Two ears hold the fixed end of the actuator that lifts a sprayer's boom: its eye is 20 mm wide, and a 6 mm pin with a 30 mm long shoulder spans eye and ears. From the pin's axis, the back face of a 4 mm thick, 52 mm wide upright tab stands 26 mm forward. The tab reaches from 18 mm below the axis to 90 mm above it, and directly in front of the tab a square beam reaches from 20 to 50 mm above the axis. The actuator pushes with up to 1,500 N and points backward, anywhere from level to 45° up, with a 44 mm wide housing that begins 14 mm from the pin; 200 ears a year work in wet air.

The pin sits below the beam, so the push tries to bend the thin tab under the beam's edge. The ear therefore has to be a stiffening rib as well as a lug.

It is laser-cut from 4 mm S355, with the hole at 5.7 mm. Once both ears are welded on, their holes are reamed in line to the 6 mm drawn, and masked while the ears are painted against the wet air. Two ears with a 22 mm gap fill the pin's 30 mm shoulder and leave the eye 1 mm a side. The root runs 62 mm along the tab, from 12 mm below the axis to 50 mm above, which is the beam's top.

With the actuator at 45°, the section at the beam's lower edge carries about 47 N m. Two ears and the tab together bear about 70 MPa there.

Above the pin the rear edge steps toward the tab and narrows to 6 mm at the top. A full-depth plate would meet the actuator's housing as it swings up. Round the 6 mm hole, 7 mm of metal remains at the back.

The part in build123d (millimetres):

```python
"""Frame ear. The pin's axis is z; x runs forward to the tab, y up."""

from build123d import *

LUG_T = 4
EAR_R = 10
EAR_ROOT = 24
EAR_HOLE = 6
EAR_REACH = 26
EAR_RIB = [(EAR_REACH, 50), (20, 50, 3), (8, 11, 6)]  # the frame's ears run up the tab to the top of the beam: about 70 MPa at the actuator's 1500 N
CUT = Mode.SUBTRACT


def flat(points, radius=0):
    """A closed outline of (x, y) or (x, y, corner radius)."""
    area = sum(a[0] * b[1] - b[0] * a[1] for a, b in zip(points, [*points[1:], points[0]]))
    with BuildSketch() as outline:
        Polygon(*[p[:2] for p in (points if area > 0 else points[::-1])], align=None)
        for p in points:
            if r := p[2] if len(p) > 2 else radius:
                fillet(outline.vertices().sort_by_distance((p[0], p[1], 0))[0], r)
    return outline.sketch


top = EAR_RIB

with BuildPart() as ear:
    with BuildSketch():
        add(flat([(EAR_REACH, -EAR_ROOT / 2), *top, (-EAR_R, EAR_R, EAR_R - 1), (-EAR_R, -EAR_R, EAR_R - 1)]))
        Circle(EAR_HOLE / 2, mode=CUT)
    extrude(amount=LUG_T)

result = ear.part
```
